Please design the cover that keeps spills off a centrifuge's motor where it stands up through the deck. Datum: deck's top on the spindle axis.

- Deck: 2.2 mm thick, with a 50 mm hole and a kerb round it, 1.5 wide and 2.5 high.
- Spindle: 10 mm neck, turning at 6,000 rpm and swaying a little. Above it is a 19 mm disc with its underside at z = 15.
- Motor bracket: up to z = 7.2 within 20.4 mm radius; screw heads to z = 9.7 within 15.4 mm. Its legs pass down through the hole within 21.7 mm radius.
- Tube tips circle 8 mm above the deck at 30 mm radius.

It goes on after the motor, over the disc, and is wiped with water and 70% ethanol. We build 20,000 machines a year, one cover each.

The 19 mm disc is already in place, so the cover must stretch over it. That calls for rubber: NBR, compression moulded.

It is a cone from 74.4 mm across at the deck to 33 mm at z = 12.3, about 1.3 mm thick. That passes over the screw heads and stays below the circling tubes. Drips run down it and land outside the kerb.

The 14 mm bore leaves 2 mm round the neck for sway. A lip round the bore rises to z = 13.6, 1.4 mm under the disc, so liquid thrown off the disc falls outside it.

A ring 1.8 mm thick goes down through the deck's hole, and a lip that stands out 0.7 mm snaps under the deck. The ring keeps 1.5 mm from the bracket's legs. The lip is small enough to strip off the mould's core, and no fasteners are needed.

The part in CadQuery (millimetres):

```python
"""Motor collar."""

import cadquery as cq

WALL = 2.2
DECK_HOLE_D = 50
COLLAR_R, COLLAR_TOP_R, COLLAR_H, COLLAR_BORE, COLLAR_LIP = 37.2, 16.5, 12.3, 14, 1.3

neck, bore, top = DECK_HOLE_D / 2, COLLAR_BORE / 2, COLLAR_H + COLLAR_LIP
slope = (COLLAR_H - 1.2) / (COLLAR_R - COLLAR_TOP_R)
under = lambda r, depth=1.5: (r, (COLLAR_R - r) * slope + 1.2 - depth)

# the lip round the bore stands under the spindle's 19 mm disc
collar = (
    cq.Workplane("XZ")
    .polyline([
        (COLLAR_R, 0), (COLLAR_R, 1.2), (COLLAR_TOP_R, COLLAR_H), (bore + 1.4, COLLAR_H + 0.4),
        (bore + 1.1, top), (bore, top), (bore, COLLAR_H), (bore + 1.6, COLLAR_H - 0.9),
        under(COLLAR_TOP_R - 0.3), under(COLLAR_R - 2), (COLLAR_R - 2, 0),
    ])
    .close()
    .revolve(360, (0, 0, 0), (0, 1, 0))
)

# neck and lip snap through the deck
snap = (
    cq.Workplane("XZ")
    .polyline([
        (neck - 1.8, -WALL - 2), (neck - 0.4, -WALL - 2), (neck + 0.7, -WALL - 0.5),
        (neck + 0.7, -WALL), (neck, -WALL),
        under(neck, 2.8), under(neck + 1.2, 0.9), under(neck - 1.8, 0.7),
    ])
    .close()
    .revolve(360, (0, 0, 0), (0, 1, 0))
)

result = collar.union(snap)
```
